Drive electronics travel on a waterjet machine in a sheet-steel box with a lift-off lid, and 120 boxes are built a year. This part is the ledge inside the box's open top, on which the lid seals. The box measures 632 x 450 mm inside. The ledge's upper face lies 2 mm below the top of the walls, and it is welded to all four. On it lies a foam strip, 12 mm wide and 2 mm in from the walls, which the latched lid squeezes from 6 to 4 mm. Two locating pins of 12 mm diameter with M6 studs stand on the long centre line, 292 mm either side of the middle. Hands and the electronics must pass through the opening.

Foam seals only on a face that is flat and unbroken all round. Flanges bent from the box walls would leave a gap at each corner, so I make the ledge as one closed frame, laser-cut from 3 mm DC01 and welded inside the walls. It also keeps the top of the box square.

Its width follows from what lies on it. The foam covers 2 to 14 mm from the wall. The pins must stand inside the seal, or their holes would let water in; at 24 mm from the wall they cover 18 to 30 mm. Another 6 mm of metal gives a frame 36 mm wide.

That leaves an opening of 560 x 378 mm for hands and equipment, with 10 mm corner radii. The only holes are two of 6.6 mm for the pins' studs, which are held by nuts from below.

The part in FreeCAD (millimetres):

```python
"""Housing rim. The middle of the box lies at x = 1051, y = 0, and the top of its walls at z = 2325; z points up."""

import FreeCAD as App
import Part
from FreeCAD import Vector

UP = Vector(0, 0, 1)
CLEAR = {3: 3.4, 4: 4.5, 5: 5.5, 6: 6.6, 8: 9, 10: 11, 12: 13.5}
STOUT = 3
RAIL_TOP = 45
SADDLE = (386, 450, 100)
PAD_T = 25
BRIDGE_X = 900
CARRIAGE_X = BRIDGE_X - PAD_T - RAIL_TOP - SADDLE[2]
CARRIAGE_HALF = SADDLE[1] / 2
BOX_X, BOX_Z = (CARRIAGE_X + 2, 1370), (1990, 2325)
RIM, RIM_GAP, LID_PIN_EDGE = 36, 4, 24


def rim_block(z, edge=0):
    """A plate as large as the rim, less an edge all round."""
    x0, x1 = BOX_X[0] + STOUT + edge, BOX_X[1] - STOUT - edge
    half = CARRIAGE_HALF - edge
    return Part.makeBox(x1 - x0, 2 * half, STOUT, Vector(x0, -half, z))


def lid_pins():
    return [(BOX_X[0] + STOUT + LID_PIN_EDGE, 0), (BOX_X[1] - STOUT - LID_PIN_EDGE, 0)]


def make_rim():
    """Box and lid each have one, with the gasket between them; the box's carries the pins that find the holes in the lid's."""
    z = BOX_Z[1] - RIM_GAP / 2 - STOUT
    opening = rim_block(z, RIM)
    corners = [e for e in opening.Edges if e.BoundBox.ZLength > STOUT / 2]
    opening = opening.makeFillet(10, corners)
    holes = [Part.makeCylinder(CLEAR[6] / 2, STOUT, Vector(x, y, z), UP) for x, y in lid_pins()]
    return rim_block(z).cut([opening] + holes)


result = make_rim()
Part.show(result)
```
